In each joint drive of a prosthetic hand, a small worm is carried on a 3 mm shaft. This bearing supports the shaft's motor end.

Needs:

- 1,800 a year.
- Shaft journal: hardened and ground, 2.98 mm, turning at up to 300 rpm in both directions.
- Housing: a reamed 8.5 mm bore in aluminium, shared with the motor's nose.
- Datum: the end face of that nose, a ring from 5 to 8.2 mm across. The part rests on it. It may add up to 2.5 mm to the drive's length.
- A thrust bearing 8 mm across rests on the other face and passes on 190 N.
- Side load from the worm: 83 N in a full grip.
- Greased at assembly, with no later oiling.

The part is a radial bearing and a thrust spacer at once. Phosphor bronze suits a hardened shaft at low speed in grease, and a plain ring comes off the lathe complete.

The outside is 8.48 mm, a sliding fit in the 8.5 mm bore. The motor's nose sits in the same bore, so shaft and motor share one axis. The bore is 3 mm, with 0.02 mm of play on the journal.

A length of 2 mm gives 83 / (3 × 2) = 14 MPa on the journal, moderate for this bronze at under 0.05 m/s. The 190 N of thrust presses on the nose with about 6 MPa. Both ends are faced, because a tilted face would load one side of the thrust bearing. A 0.2 mm chamfer at one end leads the ring into its bore.

CAD program (CadQuery, mm):

```python
"""Tail bush."""

import cadquery as cq

PILOT_D = 8.5
SHAFT_D = 3
TAIL_BUSH_LENGTH = 2  # it takes the worm's side load: 83 N and 14 MPa in a full grip


def bush(outside, bore, length, lead=0.0, flange=None):
    ring = cq.Workplane("XY").circle(outside / 2).extrude(length)
    if lead:
        ring = ring.faces(">Z").edges().chamfer(lead)
    if flange:
        ring = ring.union(cq.Workplane("XY").circle(flange[0] / 2).extrude(flange[1]))
    return ring.cut(cq.Workplane("XY").circle(bore / 2).extrude(length, both=True))


TAIL_BUSH = (PILOT_D - 0.02, SHAFT_D, TAIL_BUSH_LENGTH, 0.2)

result = bush(*TAIL_BUSH)
```
